Five low-energy signal cables enter a flameproof control box from below: limit switches, and the leads to pendant and methane monitor. The part to design is the floor they come through.

Measured from its centre, x along the box and y to the rear, in mm:

- Cable glands: M12 × 1.5, stubs 12 long, at x = −104, −82, −60, −38 and −16, all at y = −23. They screw in from below.
- End walls, 12 thick, stand on it and finish flush at x = ±166.
- Back wall, also 12 thick, finishes flush at y = 48; the front frame butts at y = −48.
- The box's two mounting feet are welded against its end edges.
- Every seam is welded pressure-tight.
- Explosion pressure: assume 1 MPa.
- Water and coal slurry splash from below.
- 40 a year.

A plain plate does this job, 332 × 96 × 12 in S235. The walls fix the outline. The thickness comes from the glands: 12 mm gives each M12 × 1.5 stub eight full pitches, and the stub ends level with the inside face, clear of the wiring.

Strength follows easily. Between back wall and frame the floor spans 84 mm, and 1 MPa bends it to 84²/(2 × 12²) = 25 MPa. The row of holes is 22 apart, so 10 mm of metal stays between neighbours.

Cutting the threads straight into the plate avoids welded bosses, each of which would add another seam to prove tight. The blank is laser-cut, then the five holes are drilled and tapped in a jig, which keeps them square for the glands' seals. The underside is otherwise unbroken, so slurry finds no pocket.

The part in build123d (millimetres):

```python
"""Box bottom."""

from build123d import *

BACK_T = 8
BOX_L = 332
BOX_BACK = BACK_T / 2
BOX_FRONT = 128
WALL = 12
FRAME_T = 16
FRONT_T = 12
FRAME_AT = BOX_FRONT - FRONT_T - FRAME_T
BOX_DEPTH = FRAME_AT - BOX_BACK
BOX_MID = BOX_BACK + BOX_DEPTH / 2
BOARD_AT = (-60, 0)
SAFE_GLANDS, SAFE_GLAND_M, SAFE_GLAND_AT = [BOARD_AT[0] + 22 * k for k in range(-2, 3)], 12, 75  # in the bottom, for the intrinsically safe leads


def discs(places, diameter, z=0):
    with BuildSketch(Plane.XY.offset(z)) as holes:
        with Locations(*places):
            Circle(diameter / 2)
    return holes.sketch


SAFE_GLAND_HOLES = [(x, BOX_MID - SAFE_GLAND_AT) for x in SAFE_GLANDS]

with BuildPart() as bottom:
    Box(BOX_L, BOX_DEPTH, WALL, align=(Align.CENTER, Align.CENTER, Align.MIN))
    extrude(discs(SAFE_GLAND_HOLES, SAFE_GLAND_M), WALL, mode=Mode.SUBTRACT)  # M12 x 1.5

result = bottom.part
```
